A camera arm's shoulder drive has to be carried in front of a robot's body, outdoors, on ten robots a year. Measured forward from the front panel's face and up from the deck, the drive's flat foot lies at 77 high, from 71 to 103 forward, 26 wide, with M4 threads at 80 and 96 forward and ±8 across. Behind the foot the drive runs back almost to the panel: its round flange, 54 mm across and from 63 to 71 forward, comes down to 86 high, and nothing of the drive behind that hangs below 91. The deck offers M4 clearance holes at 13 and 57 forward, ±7 across, and the panel has them at 26 and 81 high, ±7 across. The drive turns about a lengthwise axis 113 above the deck with up to 20 N m, and drive and arm weigh about 25 N. Six 3 mm leads start from a plug on the right, 53 high, and must cross to the left side, where four of them are to be held on their way up.

The load is mostly twist about the lengthwise axis, and the part has to stand square on two faces at once. I mill it from one block of 6061-T6, 26 mm wide like the drive's foot, and bolt it to both deck and panel, with four M4 screws in each.

The drive sits on a shelf 8 mm thick that reaches 36 mm forward. Its screws come up from below. The shelf is the weakest place: 20 N m twists its 26 × 8 section to about 44 MPa, far below yield. Radii of 6.5 mm ease it into the column.

A window of 42 × 58 mm lets the leads cross from right to left and takes out weight. The legs beside it are 10.5 and 14.5 mm thick; the thicker one takes the panel's lower blind threads. An M3 thread in the left flank takes the leads' clip. The block is tumbled and anodised.

The part in CadQuery (millimetres):

```python
"""Arm column. x runs rearward, y to the right, z up; the front panel's face lies at x = -237 and the deck's top at z = 99."""

import cadquery as cq

SHOULDER_Z, UPPER_X, FORE_X = 212, -358, -389  # height of the shoulder axis; planes of the two tubes
PITCH = {2: 0.4, 2.5: 0.45, 3: 0.5, 4: 0.7, 5: 0.8, 6: 1}  # ISO coarse threads
CLEAR = {2: 2.4, 2.5: 2.9, 3: 3.4, 4: 4.5, 5: 5.5, 6: 6.6}
ARM_CLIP_AT = (-283.5, 180.5)
HOOD_X = -237
DECK_Z = 96
DECK_T = 3
DECK_TOP = DECK_Z + DECK_T
LINK_T = 26
JOINT_GAP = UPPER_X - FORE_X - LINK_T  # from a housing to the link that it turns
CASE_L = 32
CASE_FOOT = 36
COLUMN_W, COLUMN_X, COLUMN_TOP, SHELF_T = 26, -304, 189, 8
SHOULDER_X = UPPER_X + LINK_T / 2
CASE_X = SHOULDER_X + JOINT_GAP + CASE_L  # rear face of the shoulder housing
SHELF_Z = SHOULDER_Z - CASE_FOOT
SHELF_SCREWS = [(CASE_X - x, y) for x in (9, 25) for y in (-8, 8)]
COLUMN_SCREWS = [(x, y) for x in (-294, -250) for y in (-7, 7)]
COLUMN_PANEL_SCREWS = [(y, z) for y in (-7, 7) for z in (125, 180)]


def holes(face, points, d, depth):
    """Drills at points on a face, whose workplane's normal points out of the part."""
    return face.pushPoints(points).circle(d / 2).extrude(-depth, combine=False)


def tapped(face, points, size, depth):
    """Blind threads, drilled three pitches deeper."""
    thread = holes(face, points, size, depth)
    return thread.union(holes(face, points, size - PITCH[size], depth + 3 * PITCH[size]))


front, half = CASE_X - CASE_L, COLUMN_W / 2
column = (
    cq.Workplane("XZ")
    .polyline([
        (COLUMN_X, DECK_TOP), (HOOD_X, DECK_TOP), (HOOD_X, COLUMN_TOP), (COLUMN_X + 12, COLUMN_TOP),
        (COLUMN_X, SHELF_Z), (front, SHELF_Z), (front, SHELF_Z - SHELF_T), (COLUMN_X, SHELF_Z - SHELF_T),
    ])
    .close()
    .extrude(half, both=True)
)
for z in (SHELF_Z - SHELF_T, SHELF_Z):
    column = column.edges(cq.selectors.NearestToPointSelector((COLUMN_X, 0, z))).fillet(6.5)

window = (
    cq.Workplane("XY")
    .box(42, COLUMN_W + 2, 58)
    .edges("|Y")
    .fillet(8)
    .translate(((COLUMN_X + HOOD_X) / 2 - 2, 0, 143))
)
column = column.cut(window)

shelf = cq.Workplane("XY", origin=(0, 0, SHELF_Z))
foot = cq.Workplane(cq.Plane(origin=(0, 0, DECK_TOP), xDir=(1, 0, 0), normal=(0, 0, -1)))
panel = cq.Workplane("YZ", origin=(HOOD_X, 0, 0))
side = cq.Workplane("XZ", origin=(0, -half, 0))

result = (
    column
    .cut(holes(shelf, SHELF_SCREWS, CLEAR[4], SHELF_T + 3))
    .cut(tapped(foot, COLUMN_SCREWS, 4, 8.5))
    .cut(tapped(panel, COLUMN_PANEL_SCREWS, 4, 8.5))
    .cut(tapped(side, [ARM_CLIP_AT], 3, 6))
)
```
